- Three of these turn with a 22 mm cross shaft and move a draw-out breaker 50 mm between connected and disconnected.
- Datum: the shaft's axis. Each one acts on a roller, 18 mm in diameter and 8 mm wide, that travels level, 44 mm above it. The roller goes from 9.4 mm behind the axis (connected) to 40.6 mm in front.
- From there the breaker is drawn on forward by hand at the same height, and nothing may stand in the roller's way.
- Over the 50 mm, two slides driven by the same shaft carry the breaker along, so that the roller keeps in step with the fork.
- The middle roller sits in a slot 10 mm wide, whose roof is 68 mm above the axis. The cradle's floor is 30 mm below the axis.
- Torque: a pinion of 22 mm radius takes about 3.5 kN by estimate, so 77 N m turn the shaft. One piece may have to take it all.
- Indoor air, −20 to 60 °C.
- Yearly need: 4,500.

The roller must be pushed both ways, yet be free to leave at the front. That calls for a fork with unequal prongs. It is laser-cut from 6 mm S355, which passes the 10 mm slot and welds well to the shaft through its 22.1 mm hole.

The fork's slot is 18.4 mm wide for the 18 mm roller. Its floor lies 33 mm from the axis, 2 mm below the roller at its nearest.

Disconnected, the roller is √(40.6² + 44²) = 60 mm from the axis. The rear prong is 64 mm long, so it still pushes there. The front prong is only 53 mm and has then dipped 2 mm below the roller. At 64 mm it would stand almost 6 mm in the way. On the way in, the slides must start the breaker: under a roller at rest, the short prong would come up from below and jam. Its tip is level with the roller's middle after 11 mm, when the roller is √(53² − 44²) = 29.5 mm in front of the axis.

Each prong is 11 mm wide. With all the torque on one fork, the rear prong's root, 11.3 mm wide, sees (77,000 / 60) × 20 / (6 × 11.3² / 6) = 201 MPa.

The part in FreeCAD (millimetres):

```python
"""Racking cam."""

import FreeCAD as App
import Part
from FreeCAD import Vector

PLAY = 0.1
SHAFT_D = 22
ROLLER_D = 18
FORK_T = 6


def racking_fork(front, rear):
    """Two prongs of these lengths beside a roller."""
    gap, prong, floor = ROLLER_D / 2 + 0.2, 11, 33
    x = -FORK_T / 2
    r = gap + prong

    rear_prong = Part.makePolygon([
        Vector(x, r, 0),
        Vector(x, r, rear - 14),
        Vector(x, gap + 4, rear),
        Vector(x, gap, rear),
        Vector(x, gap, floor + gap),
    ])
    roller_seat = Part.Arc(Vector(x, gap, floor + gap), Vector(x, 0, floor), Vector(x, -gap, floor + gap)).toShape()
    front_prong = Part.makePolygon([
        Vector(x, -gap, floor + gap),
        Vector(x, -gap, front),
        Vector(x, -gap - 4, front),
        Vector(x, -r, front - 14),
        Vector(x, -r, 0),
    ])
    hub = Part.Arc(Vector(x, -r, 0), Vector(x, 0, -r), Vector(x, r, 0)).toShape()

    profile = Part.Wire(rear_prong.Edges + [roller_seat] + front_prong.Edges + [hub])
    fork = Part.Face(profile).extrude(Vector(FORK_T, 0, 0))
    bore = Part.makeCylinder((SHAFT_D + PLAY) / 2, FORK_T + 2, Vector(x - 1, 0, 0), Vector(1, 0, 0))
    return fork.cut(bore)


def make_racking_cam():
    """Pulls the breaker in; its short front prong dips under the roller in the disconnected position"""
    return racking_fork(53, 64)


result = make_racking_cam()
Part.show(result)
```
